- The face of a household robot. Cameras look out through it, and people shouldn't see them.
- Datum: the axis on which the head nods. X is forward, Z up, Y to the left.
- Head plate: 149 mm wide and 2.5 thick. Its upper face starts at the chin, (98, −48), and rises backward at 48 degrees. The part stands on its rim.
- The rear head cover joins it in the plane x = −26 and carries its surface on.
- A camera tower, 52 mm wide, stands up to 80 mm above the plate. Cameras stand out 12 mm from its faces and look forward, downward and to both sides.
- Status lights, 6 mm in diameter, show at (21, ±72.5, 57).
- Expect knocks from cupboard doors, and wiping with a damp cloth.
- 12,000 a year.

It must be clear to the cameras, dark to people and hard to crack. Tinted polycarbonate does all three; acrylic is as clear but chips when a cupboard door hits it. Bare polycarbonate is soft, though, and dust under the damp cloth would scratch it in front of the cameras. So the outside is sprayed with a clear hard coat, 5 to 10 µm thick, as headlamp lenses have. That is done after the holes for the status lights are bored, so that the drill can't chip it; coat that gets into them still leaves 6.08 mm for the 6 mm lights.

One moulding covers the whole front, from the plate's rim over the face to x = −26, so the joint lies well behind every camera. The wall is about 2.4 mm everywhere, and the surface is smooth without ribs or bosses, because any step in thickness would distort the picture. On the forehead, near (115, 0, 154), the rows that shape the surface shrink to 0.4 mm, inside and out. If they stopped one row sooner, they would leave a flat 8 mm wide and 9 long, whose edge would show in reflections; the 0.4 mm goes as the mould is polished. The rear cover's designer is asked to add the same last row, so that the two surfaces still meet at the joint.

The shape is a deep bowl set at a slant. It is drawn from the mould along a line 60 degrees above forward. The two 6.1 mm holes for the status lights lie across that line, so they are bored afterwards, which keeps slides and their marks off the face.

With no bosses there are no screws: the edge is held to the head plate and the rear cover by foam tape.

The model, in build123d:

```python
"""Visor."""

import math
from bisect import bisect
from itertools import accumulate
from types import SimpleNamespace as Sizes
from build123d import *

COVER_DRAFT = 1.5
LIGHT_D = 6
CHIN, RIM_SLOPE, VISOR_PULL, EAR_X = (98, -48), 48, 60, -26
HEAD_ROWS = [(0, 74, 0, 228, 150, (2.3, 1.8)), (30, 73, 12, 236, 158, (2.3, 1.8)), (57, 71, 27, 240, 161, (2.3, 1.85)), (90, 65, 49, 228, 156, (2.2, 1.9)),
             (112, 57, 66, 209, 149, (2.1, 2)), (130, 44, 86, 188, 143, (2, 2)), (141, 29, 105, 170, 140, (2, 2)), (146, 16, 120, 156, 139, (2, 2)), (148, 4, 134, 143, 138.5, (2, 2)),
             (148.1, 0.2, 138.3, 138.7, 138.5, (2, 2))]  # the last row rounds the forehead over
TEMPLE = (21, 72.5, 57)
PITCH = {2: 0.4, 2.5: 0.45, 3: 0.5, 4: 0.7, 5: 0.8, 6: 1, 8: 1.25}  # ISO metric coarse


def tan(angle):
    return math.tan(math.radians(angle))


def polar(radius, angle):
    return radius * math.cos(math.radians(angle)), radius * math.sin(math.radians(angle))


def section(x, y0, y1, z0, z1, n, mid, slope, side):
    """The outline across X at x: y0 to y1 wide at height mid, z0 to z1 high. n: 2 an ellipse, 6 nearly square. Both halves lean in by the draft."""
    y, half, edges = (y0 + y1) / 2, (y1 - y0) / 2, []
    for high, power in zip((z1 - mid, z0 - mid), n):
        lean = min(slope * abs(high), 0.6 * half)
        turns = [k * math.pi / 200 for k in range(201)]
        rise = [abs(math.sin(t)) ** (2 / power) if 0 < k < 200 else 0 for k, t in enumerate(turns)]
        fine = [Vector(x, y + (half - lean * r) * math.copysign(abs(math.cos(t)) ** (2 / power), math.cos(t)), mid + high * r) for t, r in zip(turns, rise)]
        run = [0, *accumulate((b - a).length for a, b in zip(fine, fine[1:]))]
        spots = [(bisect(run, s := run[-1] * k / 12) - 1, s) for k in range(1, 12)]
        points = [fine[0], *(fine[i] + (fine[i + 1] - fine[i]) * ((s - run[i]) / (run[i + 1] - run[i])) for i, s in spots), fine[-1]]
        ways = [Vector(0, -lean, way * high).normalized() * (run[-1] / 12) for way in (1, -1)]
        edges.append(Edge.make_spline(points, ways, parameters=list(range(13)), scale=False))
    return Wire([edges[side < 0], Edge.make_line((x, y0, mid), (x, y1, mid))] if side else edges)


def rounded(s, depth, how):
    """Rows that close the end s over depth: a "dome", a barrel about "z", or "flat" with an edge of that radius."""
    x, y0, y1, z0, z1, n, mid = s
    y, out = (y0 + y1) / 2, []
    for f in (0.12, 0.2, 0.3, 0.4, 0.5, 0.6, 0.7, 0.8, 0.87, 0.93, 0.97, 0.99, 1):
        fy, fz = {"dome": (f, f), "z": (f, 1 - (1 - f) ** 4 * 1.3), "flat": (1, 1)}[how]
        edge = abs(depth) * (1 - f) * (how == "flat")
        out.append((x + depth * (1 - math.sqrt(1 - f * f)), y + (y0 - y) * fy + edge, y + (y1 - y) * fy - edge, mid + (z0 - mid) * fz + edge, mid + (z1 - mid) * fz - edge, n, mid))
    return out


def even(rows, count):
    """Rows at even steps, on curves that pass through the given ones and never overshoot them."""
    flat = [(*r[:5], *(r[5] if isinstance(r[5], tuple) else (r[5], r[5])), r[6]) for r in rows]
    steps = [math.hypot(b[0] - a[0], max(abs(v - u) for u, v in zip(a[1:5], b[1:5]))) for a, b in zip(flat, flat[1:])]
    rates = [[(v - u) / h for u, v in zip(a, b)] for a, b, h in zip(flat, flat[1:], steps)]
    slopes = [rates[0], *([2 * p * q / (p + q) if p * q > 0 else 0 for p, q in zip(a, b)] for a, b in zip(rates, rates[1:])), rates[-1]]
    out = []
    for i in range(count):
        s, k = i * sum(steps) / (count - 1), 0
        while k < len(steps) - 1 and s > steps[k]:
            s, k = s - steps[k], k + 1
        t, h = s / steps[k], steps[k]
        r = [(1 + 2 * t) * (1 - t) ** 2 * a + t * (1 - t) ** 2 * h * p + t * t * (3 - 2 * t) * b + t * t * (t - 1) * h * q for a, b, p, q in zip(flat[k], flat[k + 1], slopes[k], slopes[k + 1])]
        out.append((*r[:5], (r[5], r[6]), r[7]))
    return out


def laid(rows, wall=0, start=None, end=None, count=14):
    """The sections of a body, or with a wall those of the room in it, which runs past an open end."""
    if wall:
        last = len(rows) - 1
        slope = lambda k, i: (rows[min(k + 1, last)][i] - rows[max(k - 1, 0)][i]) / (rows[min(k + 1, last)][0] - rows[max(k - 1, 0)][0])
        rows = [(r[0], *(r[i] + wall * math.hypot(1, slope(k, i)) * (1 if i % 2 else -1) for i in range(1, 5)), *r[5:]) for k, r in enumerate(rows)]
    for way, how in ((1, start), (-1, end)):
        first, rest = (rows[0], rows[1:]) if way > 0 else (rows[-1], rows[-2::-1])
        first = (first[0] + way * (wall if how else -0.2 * bool(wall)), *first[1:])
        rows = ((rounded(first, way * max(how[0] - wall, 1), how[1]) if how else [first]) + rest)[::way]
    return even(rows, count)


def body(rows, wall=0, side=0, draft=COVER_DRAFT, at=Plane.XY, **ends):
    """A smooth solid along X through rows (x, y0, y1, z0, z1, n, mid). side: only what lies above or below mid."""
    rows = [(*r[:6], r[6] - side * bool(wall)) for r in laid(rows, wall, **ends)]
    near = [(rows[max(k - 1, 0)], rows[min(k + 1, len(rows) - 1)]) for k in range(len(rows))]
    steep = [min(math.hypot(1, max(abs(b[1] - a[1]), abs(b[2] - a[2])) / (b[0] - a[0])), 4) for a, b in near]
    return Solid.make_loft([at.location * section(*r, tan(draft) * s, side) for r, s in zip(rows, steep)])


def outline(points, z=0):
    return Wire.make_polygon([(x, y, z) for x, y in points])


def rectangle(x0, x1, y0, y1):
    return [(x0, y0), (x1, y0), (x1, y1), (x0, y1)]


def prism(points, z0=-200, z1=200, at=Plane.XY):
    return Solid.extrude(at.location * Face(outline(points, z0)), at.z_dir * (z1 - z0))


def turned(profile):
    """A solid of revolution about Z from (radius, z) corners."""
    return Solid.revolve(Face(Wire.make_polygon([(r, 0, z) for r, z in profile])), 360, Axis.Z)


def slanted(angle, origin=(0, 0)):
    """A plane whose normal rises from forward by the angle; its Y is the robot's."""
    x, z = polar(1, angle)
    return Plane((origin[0], 0, origin[1]), x_dir=(z, 0, -x), z_dir=(x, 0, z))


RIM = slanted(90 - RIM_SLOPE, CHIN)  # in the head; X runs on from the back of the skull through the chin
VISOR = slanted(VISOR_PULL)  # the visor's own coordinates in the head


def head_body(depth=0):
    """The skull above its rim, in the visor's coordinates."""
    rows = [(u, -half, half, v0, v1, n, mid) for u, half, v0, v1, mid, n in HEAD_ROWS]
    along = Plane(VISOR.location.inverse() * Plane(RIM.origin, x_dir=RIM.z_dir, z_dir=-RIM.x_dir).location)
    if depth:
        top, shrink = rows[-1][0], lambda half: 1 - depth / half
        rows = [(u * shrink(top) - 0.2 * (u == 0), *(y * shrink(74) for y in (y0, y1)), *(125 + (v - 125) * shrink(105) for v in (v0, v1)), n, 125 + (mid - 125) * shrink(105)) for u, y0, y1, v0, v1, n, mid in rows]
    return body(rows, draft=0, at=along, count=18)


def behind_ear(shift=0):
    return VISOR.location.inverse() * prism(rectangle(-200, EAR_X + shift, -200, 200), -200, 300)


def temple_holes():
    return [hole(VISOR.to_local_coords(Vector(TEMPLE[0], way * (TEMPLE[1] + 1), TEMPLE[2])), (0, -way, 0), LIGHT_D + 0.1, 9) for way in (-1, 1)]


def moulded_visor():
    with BuildPart() as visor:
        add(head_body())
        add([head_body(2.4), behind_ear()], mode=Mode.SUBTRACT)
    return visor.part


def hole(at, along, d, depth, thread=0, sink=0, reamed=False, point=118):
    """depth: of the full diameter. thread: how deep it is tapped. sink: the countersink's diameter at the mouth. point: the drill's angle."""
    return Sizes(at=Vector(at), along=Vector(along), d=d, depth=depth, thread=thread, sink=sink, reamed=reamed, point=point)


def core_d(h):
    return round(h.d - PITCH[h.d], 2) if h.thread else h.d


def bored(h):
    """What a hole takes away."""
    r, core = h.d / 2, core_d(h) / 2
    mouth = [(0, -1), (h.sink / 2 + 1, -1), (r, h.sink / 2 - r)] if h.sink else [(0, 0), (r, 0)]
    tapped = [(r, h.thread), (core, h.thread)] if h.thread else []
    return Plane(h.at, z_dir=h.along).location * turned([*mouth, *tapped, (core, h.depth), (0, h.depth + core / tan(h.point / 2))])


with BuildPart() as visor:
    add(moulded_visor())
    add([bored(h) for h in temple_holes()], mode=Mode.SUBTRACT)

# The outside is hard-coated once the holes are bored
result = visor.part
```
